On the nozzle side of an optical disc mould, a cooled mirror forms the disc's plain face. z 0 is its back and z 16.5 the cavity; sizes are in mm from the axis.
- Melt at 350 °C and 40 N/mm². Each shot's heat averages 365 W here.
- Back plate at z 0: 6 mm water holes at (±8, -28), O-rings at radii 22 and 49. Water at 8 bar, 6 l/min.
- Outer ring: bore 150, centres the mirror with 0.004 play.
- Cavity rim, on the other half: 80.5 across at z 16.5, opening by 10° a side down to its end at z 12.5, 149 across. Gas leaves through a slit of 0.02; melt doesn't. The two must not touch as the mould shuts.
- Moving half's outer ring: its taper, 10° a side, centres the halves without play as the mould shuts. Its bore is 150 and ends at z 11.5 with a 0.4 chamfer.
- Gate insert: 33.996 across, play 0.004; from z 14.5 to the cavity it is 33.97, which leaves release air a slit of 0.015. Release air comes from z 0 into flutes in its side, which start at z 1.5.
- M6 screws from behind at radius 67, on the diagonals.
- 40 a year.

The disc copies this face directly, so it is 440C, hardened, lapped, polished and coated with titanium nitride. A turned blank gives the rim, nose and bore one axis.

The nose is 80.46 mm across at the cavity, which leaves the 0.02 mm gas slit all round. Behind that it widens by 10° a side like the rim it enters. A cylinder with so little play would scrape on the way in; the cones always have 0.02 mm a side more play than the rings' taper, which centres the halves first, so they never touch. The mirror's rim is 12 mm thick and stays 0.5 mm clear of the cavity rim's end. The moving half's outer ring reaches 0.5 mm past the rim's face, so both edges have 0.4 mm chamfers, which stay 0.2 mm apart.

Water runs in a groove in the back, 6.35 mm wide and 9 deep, in two rings at radii 27.5 and 37.5. The 7.5 mm of steel left over it bends at about 40 × 6.35² / (2 × 7.5²) = 14 N/mm².

The bore is 34 mm where it centres the gate insert. Its first 5 mm are opened to 35, so release air can reach the insert's flutes.

The model, in OpenSCAD:

```openscad
// Fixed mirror.

$fn = 96;
eps = 0.01;

DIE_T = 81;
INTER_T = 29;
RING_T = 27;
BACK_T = 10;
INTER_W = DIE_T;
RING_W = INTER_W + INTER_T;
PARTING_W = RING_W + RING_T;
FIXED_W = PARTING_W + RING_T;
TAPER_SLOPE = 2 * tan(10);
CAVITY_D = 80.5;
CAVITY_T = 1.2;
VENT = 0.02;  // gas passes a slit of this width, melt doesn't
MIRROR_D = 150;
MIRROR_T = 16;
MIRROR_RIM = 12;
INSERT_D = 34;
STAMPER_T = 0.3;
MIRROR_W = RING_W + BACK_T;
STAMPER_W = MIRROR_W + MIRROR_T;
CAVITY_W = STAMPER_W + STAMPER_T;
GATE_W = CAVITY_W + CAVITY_T;
FIXED_MIRROR_T = FIXED_W - BACK_T - GATE_W;
EDGE = 0.4;
SNUG = 0.004;
RISER_U = 8;
WATER_V = -28;
WATER_AT = [-RISER_U, WATER_V];
WATER_RINGS = [27.5, 37.5];
WATER_WIDE = 6.35;
WATER_DEEP = 9;
WATER_ROOT = 0.76;
SCREW_D = 6;  // M6
SCREW_R = 67;
NOSE_D = CAVITY_D - 2 * VENT;

function polar(radius, angle) = radius * [cos(angle), sin(angle)];

function direction(v) = atan2(v.y, v.x);

// Centre of the circle through three points.
function centre(a, b, c) =
    let (u = b - a, v = c - a)
    a + [v.y * (u * u) - u.y * (v * v), u.x * (v * v) - v.x * (u * u)] / (2 * cross(u, v));

module blank() {
    outer = (MIRROR_D - SNUG) / 2;
    nose = NOSE_D / 2;
    bore = INSERT_D / 2;
    relief = (INSERT_D + 1) / 2;
    rotate_extrude($fn = 192)
        polygon([
            [relief + EDGE, 0],
            [outer - EDGE, 0],
            [outer, EDGE],
            [outer, MIRROR_RIM - EDGE],
            [outer - EDGE, MIRROR_RIM],
            [nose + (FIXED_MIRROR_T - MIRROR_RIM) * TAPER_SLOPE / 2, MIRROR_RIM],
            [nose, FIXED_MIRROR_T],
            [bore, FIXED_MIRROR_T],
            [bore, 5],
            [relief, 5],
            [relief, EDGE]
        ]);
}

module mirror_screws() {
    for (a = [45:90:315])
        rotate(a)
            translate([SCREW_R, 0, -eps])
                cylinder(d = SCREW_D, h = MIRROR_RIM + 2);
}

// Cross section of the water groove, with rounded roots.
module water_section() {
    hull() {
        translate([-WATER_WIDE / 2, -eps])
            square([WATER_WIDE, 1]);
        for (side = [-1, 1])
            translate([side * (WATER_WIDE / 2 - WATER_ROOT), WATER_DEEP - WATER_ROOT])
                circle(WATER_ROOT, $fn = 24);
    }
}

// Round end of the groove.
module water_end(at) {
    translate(at)
        rotate_extrude($fn = 48)
            intersection() {
                water_section();
                translate([0, -1])
                    square([WATER_WIDE, WATER_DEEP + 2]);
            }
}

// Groove along an arc, a little longer at both ends so that neighbours overlap.
module water_arc(at, radius, start, end, lap = 0.1) {
    translate(at)
        rotate(start - lap)
            rotate_extrude(angle = end - start + 2 * lap)
                translate([radius, 0])
                    water_section();
}

// A mirror's groove: up the inner ring from one port, back round the outer ring, and down to the other port.
module water_path() {
    inner = WATER_RINGS[0];
    outer = WATER_RINGS[1];
    turn = 18;

    top = polar(inner, 90 + turn);
    back = polar(outer, 90 + turn);
    rise_at = centre(WATER_AT, [-inner, 0], top);
    rise_end = direction(top - rise_at);

    // The bend leaves the rise at a tangent.
    half_bend = 90 + turn - (rise_end - 90);
    bend_r = (outer - inner) / 2 / sin(half_bend);
    bend_at = top + polar(bend_r, rise_end);

    for (side = [0, 1])
        mirror([side, 0, 0]) {
            water_end(WATER_AT);
            water_arc(rise_at, norm(top - rise_at), rise_end, direction(WATER_AT - rise_at) + 360);
            water_arc(bend_at, bend_r, rise_end - 180, rise_end - 180 + 2 * half_bend);
            water_end(back);
        }
    water_arc([0, 0], outer, 90 + turn, 450 - turn);
}

difference() {
    blank();
    mirror_screws();
    water_path();
}
```
